Under each wing of a twin-engine drone, a landing leg and a tail boom hang from metal mounts, and this fairing closes them in behind the engine cowling. From the leg's axis and the wing's flat underside: the 38.1 mm boom runs aft 19.5 mm down; the leg's mount is 48 mm long, 72 mm wide and reaches 91 mm down; a second boom mount 185 mm aft is 72 mm wide and 46 mm deep; and the removable front fairing meets this one 25 mm ahead, where it is 138 mm wide and 225 mm deep with a 1.6 mm wall; at the joint its floor has a notch 70 mm wide and 7 mm long for the leg's fork. When the leg closes, its 65 mm wide fork rises to 206 mm below the wing, from 28 mm ahead to 42 mm behind; grass and mud are thrown at it, and 20 are needed a year.

The shape must shrink from a deep keel round the leg to little more than the boom, within 363 mm. I sinter it in PA12 as one open shell with a 1.6 mm wall, since at 20 a year that needs no tool and brings the tabs and bosses with it.

The top is cut flat 0.1 mm below the wing and bonded there, so there are no screws into the thin wing skin. The rear end stays open for the boom. In the keel's floor a 70 mm wide opening lets the fork rise, with 2.5 mm to spare on each side.

The front fairing has to come off for service, so the joint to it is screwed. A tab on each side reaches 16 mm forward inside it, with two M3 inserts in bosses. I use tabs and not a full lip, which keeps the space round the leg free.

The model, in CadQuery:

```python
"""Nacelle tail. Fairs gear mount and boom under the wing.

x runs forward from the leg's axis and z up from the ground; the wing's flat underside lies at z = 386.
"""

import math
import cadquery as cq

SHELL = 1.6
GLUE = 0.1
LIP, LIP_BOSS = 16, (10, 1.2, 9)  # spigot between two shells; its insert bosses: diameter, from and to below the inside of the neighbour's wall
WING_Z = 400
HALF = 14  # the wing's flat underside lies this far below WING_Z
WING_FOOT = WING_Z - HALF
NACELLE = [(-345, 26, 343, 392, 420, 0.62), (-220, 44, 316, 388, 425, 0.64), (-90, 62, 278, 378, 430, 0.68), (25, 69, 262, 370, 438, 0.72), (120, 70, 260, 365, 471, 0.78),
           (190, 70, 260, 363, 478, 0.8), (240, 70, 260, 363, 478, 0.8), (310, 69, 267, 362, 478, 0.8), (365, 64, 283, 360, 476, 0.78), (398, 55, 301, 359, 470, 0.74), (415, 45, 316, 358, 460, 0.7)]
NACELLE_FROM = -338
NACELLE_SPLIT = 25
NACELLE_SCREWS, NACELLE_TAB_ZS = [(NACELLE_SPLIT + LIP / 2, side, -1, t) for side in (-1, 1) for t in (0.06, 0.2)], (318, 364)
KEEL, KEEL_HALF, KEEL_R = [(-100, 320), (-28, 160), (214, 166), (222, 320)], 54, 18  # side outline: x, z
LEG_WELL = ((-70, 32), (-35, 35), (150, 190))  # the fork rises into the keel here
FAR = 4000


def block(xs, ys, zs):
    return cq.Workplane("XY", origin=(xs[0], ys[0], zs[0])).box(xs[1] - xs[0], ys[1] - ys[0], zs[1] - zs[0], centered=False)


def between(rows, x):
    """The row at x, on smooth curves that pass through the given rows and never overshoot them."""
    k = min(max(sum(row[0] <= x for row in rows) - 1, 0), len(rows) - 2)
    rates = [[(v - u) / (b[0] - a[0]) for u, v in zip(a, b)] for a, b in zip(rows, rows[1:])]
    slopes = [rates[0], *([2 * p * q / (p + q) if p * q > 0 else 0 for p, q in zip(a, b)] for a, b in zip(rates, rates[1:])), rates[-1]]
    step = rows[k + 1][0] - rows[k][0]
    t = (x - rows[k][0]) / step
    return [(1 + 2 * t) * (1 - t) ** 2 * a + t * (1 - t) ** 2 * step * p + t * t * (3 - 2 * t) * b + t * t * (t - 1) * step * q
            for a, b, p, q in zip(rows[k], rows[k + 1], slopes[k], slopes[k + 1])]


def bezier(poles, t):
    while len(poles) > 1:
        poles = [a + (b - a) * t for a, b in zip(poles, poles[1:])]
    return poles[0]


def quadrant(rows, x, side, up, inset=0):
    """Poles of a quarter of a body's section, from its widest line (with 2 degrees of draft) to its crown (up = 1) or belly (-1)."""
    row, ahead = between(rows, x), between(rows, x + 0.5)
    half, low, mid, high = (row[i] + way * inset * math.hypot(1, 2 * (ahead[i] - row[i])) for i, way in ((1, -1), (2, 1), (3, 0), (4, -1)))
    rise, full = (high if up > 0 else low) - mid, row[5] + inset * (row[5] - 0.55) / half
    return [cq.Vector(x, side * half, mid), cq.Vector(x, side * (half - 0.035 * abs(rise) * full), mid + rise * full),
            cq.Vector(x, side * half * full, mid + rise), cq.Vector(x, 0, mid + rise)]


def ring(rows, x, inset=0):
    """A body's section at x."""
    return cq.Wire.assembleEdges([cq.Edge.makeBezier(quadrant(rows, x, side * up, up, inset)[::side]) for up in (1, -1) for side in (1, -1)])


def stations(start, end):
    count = min(max(round(abs(end - start) / 14), 2), 24)
    return [start + (end - start) * k / count for k in range(count + 1)]


def hull(rows, start, end, inset=0):
    """The smooth body of the nacelle between two stations."""
    return cq.Workplane(obj=cq.Solid.makeLoft([ring(rows, x, inset) for x in stations(start, end)]))


def spigot(rows, x, wall):
    """The lip by which a shell that ends at x slides into its neighbour, whose wall is given."""
    def prism(inset, back, ahead):
        section = ring(rows, x, inset).translate(cq.Vector(-back, 0, 0))
        return cq.Workplane(obj=cq.Solid.extrudeLinear(section, [], cq.Vector(back + ahead, 0, 0)))

    outside = hull(rows, x - 4, x, inset=0.7).union(prism(wall + 0.15, 2, LIP))
    return outside.cut(prism(wall + 0.15 + SHELL, 5, LIP + 1))


def on_hull(rows, x, side, up, t):
    """A place on a body's skin, t of the way round a quadrant, with z pointing out."""
    def point(x, t):
        return bezier(quadrant(rows, x, side, up), t)

    along = point(x + 0.5, t) - point(x - 0.5, t)
    out = (point(x, t + 0.001) - point(x, t - 0.001)).cross(along).normalized() * (side * up)
    return cq.Plane(point(x, t), along, out)


def through_hull(rows, spots, diameter, start=-2, end=4):
    """Pins square to a body's skin, from one depth below it to another."""
    return [cq.Workplane(on_hull(rows, *spot)).workplane(offset=-start).circle(diameter / 2).extrude(start - end) for spot in spots]


def lip_bosses(rows, spots, wall):
    return through_hull(rows, spots, LIP_BOSS[0], wall + LIP_BOSS[1], wall + LIP_BOSS[2])


def keel(inset=0):
    half = KEEL_HALF - inset
    outline = cq.Workplane("XZ", origin=(0, half, 0)).polyline(KEEL).close()
    if inset:
        outline = outline.offset2D(-inset, "intersection")
    return outline.extrude(2 * half).edges().filter(lambda e: e.Center().z < KEEL[0][1] - 10).fillet(KEEL_R - inset)


def nacelle_shell(start, end):
    within = block((start, end), (-100, 100), (0, FAR))
    return (
        hull(NACELLE, start, end)
        .union(keel().intersect(within))
        .cut(hull(NACELLE, start, end, SHELL))
        .cut(keel(SHELL))
        .cut(block(*LEG_WELL))
    )


part = nacelle_shell(NACELLE_FROM, NACELLE_SPLIT)
part = part.intersect(block((-400, 100), (-100, 100), (0, WING_FOOT - GLUE)))
part = part.union(spigot(NACELLE, NACELLE_SPLIT, SHELL).intersect(block((0, 100), (-100, 100), NACELLE_TAB_ZS)))
for boss in lip_bosses(NACELLE, NACELLE_SCREWS, SHELL):
    part = part.union(boss)
for pin in through_hull(NACELLE, NACELLE_SCREWS, 4, end=14):
    part = part.cut(pin)

result = part
```
